Two turned sockets in a robot's upper arm stand with their shoulders 336 mm apart, and this part joins them and lets the wiring run through. Each socket has a spigot 108.25 mm across and 25 mm long, with twelve M4 threads round it 12.5 mm from the shoulder, and its shoulder is 116 mm across. With the arm level the bending moment is about 160 N m at mid-length, the shoulder drive can raise it to 340 N m at most, and torsion peaks at 157 N m; the tool is about 1.2 m beyond mid-length, so stiffness counts. One end must open again for service, and 100 pieces are needed a year.

A round tube is stiff in every direction and in torsion, and drawn 6061 tube of 114.3 × 4 mm needs only sawing, boring at the ends and drilling. It is anodised.

Both ends are bored to 108.3 mm for 26 mm, which gives a true seat on the spigots and leaves 3 mm of wall. There the stress is only 340,000 / 28,400 = 12 MPa before the screw holes are counted, so strength is no issue. Stiffness is: the 4 mm wall between the ends bends by 160,000 × 336 / (69,000 × 2.11 million) = 0.00037 rad, which lowers the tool by about 0.4 mm.

Twelve countersunk M4 screws at each end share the load, so one end can be left unbonded and opened. Under peak torsion each has 157 / 0.057 / 12 = 230 N. Bending asks more of them where there is no glue: the tube leans on one edge of the shoulder, and at 340 N m the screw farthest from that edge holds 4 × 340 / (3 × 12 × 0.057) = 660 N. Both together make 700 N, and an M4 screw of class 10.9 takes over 4 kN in shear. Their heads lie just under the surface.

CAD program (FreeCAD, mm):

```python
"""Upper arm tube."""

import math
import FreeCAD as App
import Part
from FreeCAD import Vector

LEAD = 0.5  # lead-in chamfer
CLEAR = {2: 2.4, 2.5: 2.9, 3: 3.4, 4: 4.5, 5: 5.5, 6: 6.6, 8: 9, 10: 11}
SUNK_HEAD = 2.24  # ISO 10642 head over its thread
SOCKET_SPIGOT = 25
UPPER_TUBE = 114.3
UPPER_L = 336
UPPER_SCREWS = 12
RAW_WALL, TUBE_WALL = 4, 3  # of an arm tube as drawn, and at its bored ends


def half(*corners):
    """Half the section of a round piece, from corners (diameter, z)."""
    points = [Vector(d / 2, 0, z) for d, z in corners]
    return Part.Face(Part.makePolygon(points + points[:1]))


def spokes_of(od, count, z, m):
    """Places of countersunk screws round a barrel, with the rims of their heads just under its face."""
    r = math.sqrt(od**2 - (SUNK_HEAD * m) ** 2) / 2 - 0.05
    places = []
    for k in range(count):
        angle = math.radians(360 * (k + 0.5) / count)
        out = Vector(math.cos(angle), math.sin(angle), 0)
        places.append((out * r + Vector(0, 0, z), out))
    return places


def sink(shape, places, m, depth, over=2):
    """Countersunk clearance holes; the places are the tops of the heads, and the cones run on so far over them."""
    mouths, rim = [(p + out * over, out * -1) for p, out in places], SUNK_HEAD * m / 2 + over
    holes = [Part.makeCylinder(CLEAR[m] / 2, depth + over, p, down) for p, down in mouths]
    heads = [Part.makeCone(rim, m / 2, rim - m / 2, p, down) for p, down in mouths]
    return shape.cut(holes).cut(heads)


od = UPPER_TUBE
length = UPPER_L
spigot = SOCKET_SPIGOT
count = UPPER_SCREWS
m = 4

bore, seat, deep = od - 2 * RAW_WALL, od - 2 * TUBE_WALL, spigot + 1
section = half(
    (seat, LEAD),
    (seat + 2 * LEAD, 0),
    (od, 0),
    (od, length),
    (seat + 2 * LEAD, length),
    (seat, length - LEAD),
    (seat, length - deep),
    (bore, length - deep),
    (bore, deep),
    (seat, deep),
)
tube = section.revolve(Vector(0, 0, 0), Vector(0, 0, 1), 360)
for z in (spigot / 2, length - spigot / 2):
    tube = sink(tube, spokes_of(od, count, z, m), m, TUBE_WALL + 1)

result = tube
Part.show(result)
```
